This piece holds a frameless motor's stator on the bearing block of a screw drive and, with the block's outer face as zero, clamps a 19 mm bearing pair that ends 2 mm below that face under a 0.3 mm shim, bearing only on the outer rings, which start at 16 mm diameter. The 40 mm stator's stack stands from 7 to 19 mm, with 37 mm windings 3.6 mm beyond each end; a 46 mm square cap with a 39.98 mm spigot, 1.5 mm long, closes the piece at 28 mm, four M3 screws on a 38 mm square run from cap to block, and a flat cover may lie 23 mm above the axis. A 9.6 mm rotor nose passes through, its 20 mm collar turns from 3 mm outward, the screw can push out with 900 N, heat and a 4 mm lead must escape, and 120 are needed a year.

The stator's heat has to leave through this piece, so it is aluminium, milled from 46 mm square so that it lines up with the cap and just meets the cover.

From the open end I bore three steps: 40.05 mm down to a shoulder at 7 mm, which sets the stator's place and leaves a thin gap for adhesive; 38.5 mm down to 2 mm, clear of the windings; and 15.5 mm right through for the rotor's nose. On the other side a spigot of 18.96 mm centres the housing in the bearing bore. It is 1.7 mm long, which with the shim fills the 2 mm down to the outer rings.

The 900 N push bends the 2 mm floor. Taken as a ring plate clamped at its edge, that gives about 0.49 x 900 / 2² = 110 MPa, well below the alloy's yield of about 275. The side walls are 3 mm thick beside the stator. The screws pass through 3.8 mm holes in the corners, where there is most metal, and a notch 7 wide and 8 deep in the rim lets the lead out.

The model, in CadQuery:

```python
"""Motor housing."""

import cadquery as cq

LEAD_IN = 0.5
BEARING_OD = 19
MOTOR_W, MOTOR_L, MOTOR_CORNER, MOTOR_FLOOR, TIE_PITCH = 46, 28, 2, 2, 38
STATOR_D = 40
STATOR_Z = 7
WINDING_D = 37
BEARING_SINK = 2
SHOULDER_D = 15.5
SHIM_T = 0.3
LEAD_NOTCH = (7, 8)  # wide, deep


def make_motor_housing():
    notch_x = STATOR_D / 2 - 5
    housing = (
        cq.Workplane("XY")
        .rect(MOTOR_W, MOTOR_W)
        .extrude(MOTOR_L)
        .edges("|Z")
        .fillet(MOTOR_CORNER)
    )
    housing = (
        housing.faces("<Z")
        .workplane()
        .circle((BEARING_OD - 0.04) / 2)
        .extrude(BEARING_SINK - SHIM_T)
    )
    housing = (
        housing.faces(">Z")
        .workplane()
        .hole(STATOR_D + 0.05, MOTOR_L - STATOR_Z)
        .faces(">Z")
        .edges(cq.selectors.RadiusNthSelector(-1))
        .chamfer(LEAD_IN)
    )
    housing = housing.faces(">Z").workplane().hole(WINDING_D + 1.5, MOTOR_L - MOTOR_FLOOR)
    housing = housing.faces(">Z").workplane().hole(SHOULDER_D)
    housing = (
        housing.faces(">Z")
        .workplane()
        .moveTo((notch_x + MOTOR_W) / 2, 0)
        .rect(MOTOR_W - notch_x, LEAD_NOTCH[0])
        .cutBlind(-LEAD_NOTCH[1])
    )
    return (
        housing.faces(">Z")
        .workplane(origin=(0, 0, MOTOR_L))
        .rarray(TIE_PITCH, TIE_PITCH, 2, 2)
        .hole(3.8)
    )


result = make_motor_housing()
```
